A removable part must close an access slot in the armoured side wall of a target vehicle's drive housing, against rain and stray 5.56 and 7.62 ball from 100 m. Taking the housing's tilt axis as datum, the slot is 104 x 24 mm, with its middle 12.5 ahead and 67 below; a turning hub of 40 mm diameter comes out of the wall on the axis and widens to 80 mm at 20 mm from the wall's face. Screw heads along the wall's foot reach up to 102.4 below the axis, the wall ends 62 behind it, a 2 mm rubber gasket squeezed to 1.6 lies between, and 40 are wanted each year. Four M6 weld nuts behind plain holes in the wall take the screws; they sit 74 ahead of the axis and 44 behind it, at 27 and 91 below.

Behind the slot the wall stops nothing, so the cover has to be full armour by itself: 8 mm wear steel of 450 HB, laser-cut. With the squeezed gasket it stands 9.6 mm off the wall, which leaves 10.4 to the turning hub's wide part.

The plate is 145 x 86 mm with 3 mm corners. It laps the slot well on every side, which leaves room for the gasket and the screws. Its lower edge lies 102 mm below the axis, just above the screw heads at the wall's foot.

The upper edge would run into the hub, so a notch of 24 mm radius about the axis clears the 40 mm neck by 4.

Four countersunk M6 holes stand in the corners, 118 x 64 mm apart. They are plain holes, so no thread has to be cut in hard plate.

CAD program (CadQuery, mm):

```python
"""Right side cover, lying with its outer face up. X points to the vehicle's rear and Y upward; the tilt axis is at X = 123, Y = 457."""

import cadquery as cq

WALL_T = 8
CLEAR = {2.5: 2.9, 3: 3.4, 4: 4.5, 5: 5.5, 6: 6.6, 8: 9, 10: 11}
SINK = {2.5: 5.6, 4: 8.96, 6: 13.44, 8: 17.92}  # ISO 10642 heads
COVER_Y, COVER_Z, COVER_INSET, COVER_NOTCH = (38, 183), (355, 441), 11, 24
PIVOT_Y, PIVOT_Z = 123, 457

COVER_SCREWS = [(y, z) for y in (COVER_Y[0] + COVER_INSET, COVER_Y[1] - COVER_INSET - 5) for z in (COVER_Z[0] + COVER_INSET, COVER_Z[1] - COVER_INSET)]

notch = cq.Workplane("XY").center(PIVOT_Y, PIVOT_Z).circle(COVER_NOTCH).extrude(WALL_T)

cover = (
    cq.Workplane("XY")
    .center(sum(COVER_Y) / 2, sum(COVER_Z) / 2)
    .rect(COVER_Y[1] - COVER_Y[0], COVER_Z[1] - COVER_Z[0])
    .extrude(WALL_T)
    .edges("|Z")
    .fillet(3)
    .cut(notch)
    .faces(">Z")
    .workplane(origin=(0, 0, WALL_T))
    .pushPoints(COVER_SCREWS)
    .cskHole(CLEAR[6], SINK[6], 90)
)

result = cover
```
